We need the stop that ends both strokes of the hand charging lever in a circuit breaker's spring drive. The lever swings 25° about the camshaft. A curved slot in it, 13 mm wide and 46 mm from the camshaft's axis, runs over your part.

The stop stands on a 5 mm steel partition of a welded housing, which is powder coated as a whole. Counted from the partition's face, the lever's web lies between 6 and 13 mm, and a chain wheel turns from 26 mm onward.

A fitter may press 150 N on the bar, 300 mm from the shaft, right to the end of the stroke. That is 45 N m, or 45 / 0.046 = 980 N on the stop. The room is dusty, at −15 to +40 °C. We build 1,500 breakers a year with one stop each.

The stop has to take 980 N from the lever's slot and leave the lever free in between. A plain round pin does that, so I saw it from 12 mm bright bar in S355 and weld it into a hole in the partition. It needs no turning.

In the 13 mm slot, 12 mm leaves 0.5 mm on each side, which also covers the powder coat.

The length is 24 mm. Of this, 5 mm sits in the partition and 19 mm stands out. The pin so passes the far side of the lever's web by 6 mm and still ends 7 mm short of the chain wheel.

The load acts in the middle of the web, 9.5 mm from the partition: 980 N × 9.5 mm / 170 mm³ = 55 MPa, against a yield of 355 MPa.

The model, in CadQuery:

```python
"""Lever stop. z = 0 is its end in the partition; the partition's face, from which the brief counts, lies at z = 5."""

import cadquery as cq

HAND_STOP_PIN = (12, 24)

result = cq.Workplane("XY").circle(HAND_STOP_PIN[0] / 2).extrude(HAND_STOP_PIN[1])
```
